This part carries a tilting drinking bowl on a hen drinker's wall and feeds it water at 2 kPa. Datum: centre of the hole at the wall's outer face; x outward, z up, y sideways, in mm.

- Wall 2.2 thick, hole 10.2. Inside: M10 × 1.5 plastic nut, 10 high. Seal: O-ring 13 × 1.5.
- Bowl arm: 19.4 wide, on 4.4 pegs at x 19, z −9.5, with tips 23 apart. It snaps in from below.
- Tabs on the arm, 2.3 thick with outer faces at y ±9.7, reach back to x 1.1. They rest at z −12.5 when the bowl is empty and must stop it at 12 degrees, when their tops reach z −5.5.
- Bowl rim: radius 33.5 about x 58, top at z −5.8.
- Valve pad, 5.6 across: face at x 13.2, z −11.9 when open; it rises 0.6 and tilts 6 degrees to shut.
- Spring, 3.2 inside, at x 5.6; upper end at z −5.5.
- A hen presses each peg down with 65 N and the two tabs up with 104 N together.
- Food contact, sun; 300,000 a year.

One PP injection moulding does it all, in a mould split along the stem with two slides: one from below for the hood, and one that draws off along the stem for the bore, the ring's seat and the back plate's windows.

The stem has a moulded M10 thread, 0.2 mm under size, and a bore that tapers inward from 4.5 mm. A 13 mm collar bears on the wall and sets the ring's seat 1.15 mm off it, which squeezes the ring by 23%. Below the ring, the back plate rests on the wall and takes the hen's moment.

The hood's cheeks are 2.3 mm thick with 4.6 mm peg holes. Ramps below the holes open to 23.4 mm, so the 23 mm pegs enter and then snap in. Two windows in the back plate take the tabs: sills at −12.5 mm and roof at −5.5 mm give both stops.

The seat has a 3 mm bore at x 13, z −11.4, and is cut at 6 degrees to meet the tilted pad. A skirt of 7.6 mm bore round it turns the water down. A tapered post, 2.8 mm at its root, locates the spring.

CAD program (FreeCAD, mm):

```python
"""Valve body. Hood, stem and barrel, spout with its seat, and the spring's upper post."""

import FreeCAD as App
import Part
from FreeCAD import Vector
from math import atan, radians, sqrt, tan

DRAFT = 1
FLANGE_D, FLANGE_T = 19, 3.5
BARREL_D, BARREL_L, NOSE_D, NOSE_L, FACE_DRAFT = 10, 15.5, 5.5, 17, 0.2
HOOD_L, HOOD_HALF, HOOD_TOP, HOOD_BOTTOM, HOOD_WALL, HOOD_R = 25, 12.2, -3, -19.5, 2.5, 2
CHEEK_T, CHEEK_R, CHEEK_FLARE, BACK_FLARE = 2.3, 6, 0.8, 1.1  # the cheeks flare below the pivot, the back plate below the roof
PIVOT_X, PIVOT_Z, PIVOT_D = 19, -9.5, 4.6
SPOUT_X, SPOUT_D, SPOUT_Z = 13, 9.4, -14
STEM_D, STEM_L, STEM_CHAMFER = 9.8, 13.5, 1
THREAD_D, PITCH, THREAD_TURNS, STEM_FLANK_D, STEM_ROOT_D = 10, 1.5, 8, 8.8, 8.1  # ISO M10, moulded 0.2 under size
SHANK_D, SHANK_L = 10, 0.8  # over the thread's crests, so that they pass the plate that moulds the ring's seat
INLET_D, SEAT_D, SEAT_LAND, SEAT_Z, NOZZLE_D = 4.5, 3, 0.5, -11.4, 4.8
SHROUD_D = 7.6  # the spout's skirt turns the water down round the pad
RING_GAP = 1.15  # a collar inside the ring and the back plate below it hold the flange so far off the wall
HOOD_BACK, CORE_DRAFT = 2.3, 0.1
RAMP_W, RAMP_H, RAMP_DEPTH = 7, 5, 1.8  # leads a peg up the cheek to its hole
SILL_Z, WINDOW_W = -12.5, 2.8  # two windows in the back plate take the arm's tabs
CEILING, CHEEK_IN = HOOD_TOP - HOOD_WALL, HOOD_HALF - CHEEK_T
SWING = 6  # from the sills to the shut valve
SPRING_X = 5.6
POST_D, POST_TIP_D, POST_L = 2.8, 1.4, 3  # finds the spring's top
RING_BORE = 13


def polygon(points):
    """A closed wire through the points."""
    return Part.makePolygon(points + points[:1])


def cone(bottom_d, top_d, height, x, z):
    """An upright cone that stands at x and z."""
    return Part.makeCone(bottom_d / 2, top_d / 2, height, Vector(x, 0, z))


def half_hood(length, crease, flare):
    """One half of the hood's section, drawn out from the wall."""
    section = polygon([
        Vector(0, 0, HOOD_TOP),
        Vector(0, 0, HOOD_BOTTOM),
        Vector(0, HOOD_HALF + flare, HOOD_BOTTOM),
        Vector(0, HOOD_HALF, crease),
        Vector(0, HOOD_HALF, HOOD_TOP - FACE_DRAFT),
    ])
    solid = Part.Face(section).extrude(Vector(length, 0, 0))
    corner = Vector(length / 2, HOOD_HALF, HOOD_TOP - FACE_DRAFT)
    edge = min(solid.Edges, key=lambda e: e.CenterOfMass.distanceToPoint(corner))
    return solid.makeFillet(HOOD_R, [edge])


def hood_room():
    """The room between the cheeks, open to the front and below."""
    sections = []
    for z in (HOOD_BOTTOM, CEILING):
        inset = (z - HOOD_BOTTOM) * tan(radians(DRAFT / 2))
        back, front = HOOD_BACK + inset, HOOD_BACK + HOOD_L - inset
        half = CHEEK_IN + CORE_DRAFT - inset
        sections.append(polygon([
            Vector(back, -half, z), Vector(front, -half, z), Vector(front, half, z), Vector(back, half, z),
        ]))
    room = Part.makeLoft(sections, True, True)
    foot = CHEEK_IN + RAMP_DEPTH
    head = foot - RAMP_H * tan(atan(RAMP_DEPTH / RAMP_H) + radians(DRAFT))
    x = PIVOT_X - RAMP_W / 2
    ramps = Part.Face(polygon([
        Vector(x, -foot, HOOD_BOTTOM),
        Vector(x, foot, HOOD_BOTTOM),
        Vector(x, head, HOOD_BOTTOM + RAMP_H),
        Vector(x, -head, HOOD_BOTTOM + RAMP_H),
    ])).extrude(Vector(RAMP_W, 0, 0))
    return room.fuse(ramps)


def windows():
    """The two openings in the back plate, from their sills up to the roof."""
    return [
        Part.makeBox(HOOD_BACK + 2 * CORE_DRAFT, WINDOW_W, CEILING - SILL_Z, Vector(0, y, SILL_Z))
        for y in (-CHEEK_IN, CHEEK_IN - WINDOW_W)
    ]


def inlet():
    """The bore of stem and barrel."""
    length = STEM_L + SPOUT_X + SEAT_D / 3
    end_r = INLET_D / 2 - length * tan(radians(DRAFT / 2))
    return Part.makeCone(INLET_D / 2, end_r, length, Vector(-STEM_L, 0, 0), Vector(1, 0, 0))


def thread(flank_d, root_d, mouth_d):
    """The groove of a right-hand 60 degree thread along z, turn by turn."""
    edge = [(d / 2, PITCH / 4 + (d - flank_d) / 2 * tan(radians(30))) for d in (root_d, mouth_d)]
    profile = polygon([Vector(r, 0, -z) for r, z in edge] + [Vector(r, 0, z) for r, z in edge[::-1]])
    helix = Part.makeHelix(PITCH, PITCH, flank_d / 2)
    groove = Part.Wire(helix).makePipeShell([profile], True, True)
    return [groove.translated(Vector(0, 0, turn * PITCH)) for turn in range(-1, THREAD_TURNS)]


def stem():
    """The threaded stem, from its tip along z."""
    rod = Part.makeCylinder(STEM_D / 2, STEM_L)
    tip = min(rod.Edges, key=lambda e: e.CenterOfMass.z)
    rod = rod.makeChamfer(STEM_CHAMFER, [tip])
    for turn in thread(STEM_FLANK_D, STEM_ROOT_D, THREAD_D):
        rod = rod.cut(turn)
    return rod


def cheek_outline(y):
    """The hood's side view, drawn in by the draft at y."""
    inset = y * tan(radians(DRAFT))
    back, front = -1 + inset, HOOD_L - inset
    bottom, top = HOOD_BOTTOM + inset, -inset
    x, z, r = HOOD_L - CHEEK_R, HOOD_BOTTOM + CHEEK_R, CHEEK_R - inset
    start, end = Vector(x, y, bottom), Vector(front, y, z)
    middle = Vector(x + r * sqrt(0.5), y, z - r * sqrt(0.5))
    return Part.Wire([
        Part.makeLine(Vector(back, y, bottom), start),
        Part.Arc(start, middle, end).toShape(),
        Part.makeLine(end, Vector(front, y, top)),
        Part.makeLine(Vector(front, y, top), Vector(back, y, top)),
        Part.makeLine(Vector(back, y, top), Vector(back, y, bottom)),
    ])


cheek = Part.makeLoft([cheek_outline(0), cheek_outline(2 * HOOD_HALF)], True, True)
body = (
    half_hood(HOOD_L, PIVOT_Z, CHEEK_FLARE)
    .fuse(half_hood(FLANGE_T, CEILING, BACK_FLARE))
    .common(cheek)
)
body = body.fuse(body.mirror(Vector(0, 0, 0), Vector(0, 1, 0)))
body = body.cut(Part.makeCylinder(PIVOT_D / 2, 2 * HOOD_L, Vector(PIVOT_X, -HOOD_L, PIVOT_Z), Vector(0, 1, 0)))

barrel_profile = [
    (0, 0), (NOSE_L, 0), (NOSE_L - FACE_DRAFT, NOSE_D / 2), (BARREL_L, NOSE_D / 2), (BARREL_L - FACE_DRAFT, BARREL_D / 2),
    (FLANGE_T, BARREL_D / 2), (FLANGE_T - FACE_DRAFT, FLANGE_D / 2), (0, FLANGE_D / 2),
]
barrel = Part.Face(polygon([Vector(x, 0, -r) for x, r in barrel_profile])).revolve(Vector(0, 0, 0), Vector(1, 0, 0), 360)
body = body.fuse(barrel)

# the ring's seat is flat, and has no parting line
body = body.cut(
    Part.makeBox(2 * RING_GAP, 4 * HOOD_HALF, 2 * FLANGE_D, Vector(-RING_GAP, -2 * HOOD_HALF, -FLANGE_D / 2))
)
body = body.fuse(Part.makeCylinder(RING_BORE / 2, FLANGE_T / 2, Vector(0, 0, 0), Vector(1, 0, 0)))
body = body.fuse(Part.makeCylinder(SHANK_D / 2, SHANK_L, Vector(-SHANK_L, 0, 0), Vector(1, 0, 0)))
body = body.cut(hood_room())
for window in windows():
    body = body.cut(window)
body = body.removeSplitter()
body = body.fuse(stem().rotated(Vector(0, 0, 0), Vector(0, 1, 0), 90).translated(Vector(-STEM_L, 0, 0)))

# a web closes the slit under the nose
web_half = NOSE_L - BARREL_L - 2 * FACE_DRAFT
body = body.fuse(
    Part.makeBox(2 * web_half, NOSE_D / 2, HOOD_WALL / 2,
                 Vector(BARREL_L - web_half, -NOSE_D / 4, HOOD_TOP - HOOD_WALL / 4))
)

body = body.fuse(cone(SPOUT_D, SPOUT_D + 2 * CORE_DRAFT, CEILING - SPOUT_Z, SPOUT_X, SPOUT_Z))
body = body.cut(cone(SHROUD_D, SHROUD_D - 2 * CORE_DRAFT, CEILING - SPOUT_Z, SPOUT_X, SPOUT_Z))

# the seat lies flat on the pad when the bowl is down
above_seat = (
    Part.makeBox(2 * SPOUT_D, 2 * SPOUT_D, 2 * SPOUT_D, Vector(-SPOUT_D, -SPOUT_D, 0))
    .rotated(Vector(0, 0, 0), Vector(0, 1, 0), SWING)
    .translated(Vector(SPOUT_X, 0, SEAT_Z))
)
nozzle = cone(SEAT_D + 2 * SEAT_LAND, NOZZLE_D, CEILING - SPOUT_Z, SPOUT_X, SPOUT_Z).common(above_seat)
body = body.fuse(nozzle)
body = body.cut(Part.makeCylinder(SEAT_D / 2, -SPOUT_Z, Vector(SPOUT_X, 0, SPOUT_Z)))

body = body.fuse(cone(POST_TIP_D, POST_D, POST_L, SPRING_X, CEILING - POST_L))
body = body.cut(inlet())

result = body
Part.show(result)
```
